The valve's pressure setting depends on this small poppet, pressed on a seat by an adjustable spring. Datum: the seat's edge; distances run back toward the spring.
- Seat: sharp 2.3 mm hole, 1 mm deep before it narrows to 1.4 mm.
- Guide: hardened 9 mm bore from 0 to 8.5. Vents of 1.5 mm open into it, centred at 0.85, and must stay clear.
- Spring: 8 mm outside, 5.2 mm inside, up to 115 N. Its end on the poppet must lie at 7; its other end lies on a shim with a 4 mm bore, at 27.5 at the highest setting and farther back at lower ones. That is with a 1 mm shim; each valve gets one of 0.3 to 1.7 mm to suit its spring, which puts this end at 28.2 to 26.8 at the highest setting.
- The poppet's lift must be limited to about 1 mm at the highest setting.
- Oil must pass freely between the vents and the spring's room.
- Up to 276 bar across the seat, mineral oil at -20 to 70 °C. 2,000 are needed a year.

Sealing is metal on metal, so cone and guide must share one axis. I turn the poppet from 100Cr6, harden it, and grind both in one holding.

The cone has 90° included and meets the hole's edge at 2.3 mm diameter; its blunt tip goes only 0.7 mm into the hole. Behind it a collar 8.95 mm in diameter and 4.5 mm long runs in the guide with 0.05 mm of play. The collar starts 2.5 mm behind the edge, clear of the vents, and its back face puts the spring at 7 mm.

Two milled flats, 8 mm apart, let oil past the collar. Without them the spring's room would breathe only through the guide's narrow play.

A 5 mm stem runs inside the spring and keeps it straight. It is 19.5 mm long, 1 mm shorter than the spring at its highest setting with the 1 mm shim, so it meets the shim and limits the lift. Over the range of shims the lift there is 0.3 to 1.7 mm, so the poppet as drawn misses the 1 mm asked by up to 0.7 mm. At 0.3 mm the gap at the seat's edge is 1.4 mm², nearly the 1.5 mm² of the 1.4 mm hole, and at 1.7 mm the guide still holds 4.3 mm of the collar, but the need isn't met. The stem must become 20.5 mm long, with its last 3 mm turned down to 3 mm diameter. That end goes through the shim's bore and meets the floor under the shim, which lies at 28.5 at the highest setting whatever the shim, so the lift there is always 1 mm.

The part in OpenSCAD (millimetres):

```openscad
// Poppet. z = 0 is the collar's spring face, 7 mm behind the seat's edge; z runs toward the seat.

$fn = 96;

BREAK = 0.3;
SEAT_PLAY = 0.05;
GUIDE_D = 9;
SEAT_HOLE = 2.3;
CONE_ANGLE = 45;
CONE_L = 3.2;
CONE_OUT = 2.5;
POPPET_COLLAR = 4.5;
POPPET_FLATS = 8;  // the flats vent the spring's room
STEM_D = 5;
LIFT = 1;
PILOT_SPRING_FITTED_LENGTH = 20.5;
STEM_L = PILOT_SPRING_FITTED_LENGTH - LIFT;

// Diameter of the poppet's cone, z from the collar's spring face.
function cone_d(z) = SEAT_HOLE + 2 * (POPPET_COLLAR + CONE_OUT - z) * tan(CONE_ANGLE);

POPPET_STEM = [[STEM_D - 2 * BREAK, -STEM_L], [STEM_D, BREAK - STEM_L], [STEM_D, 0]];
POPPET_CONE = [for (z = [POPPET_COLLAR, POPPET_COLLAR + CONE_L]) [cone_d(z), z]];

// A cylinder with both edges broken.
function barrel(d, length, edge = BREAK) =
    [[d - 2 * edge, 0], [d, edge], [d, length - edge], [d - 2 * edge, length]];

// Revolves a half section, closed to the axis.
module turn(outline) {
    rotate_extrude()
        polygon(concat(
            [[0, outline[0][1]]],
            [for (p = outline) [p[0] / 2, p[1]]],
            [[0, outline[len(outline) - 1][1]]]
        ));
}

module poppet() {
    intersection() {
        turn(concat(POPPET_STEM, barrel(GUIDE_D - SEAT_PLAY, POPPET_COLLAR), POPPET_CONE));
        cube([POPPET_FLATS, 2 * GUIDE_D, 3 * STEM_L], center = true);
    }
}

poppet();
```
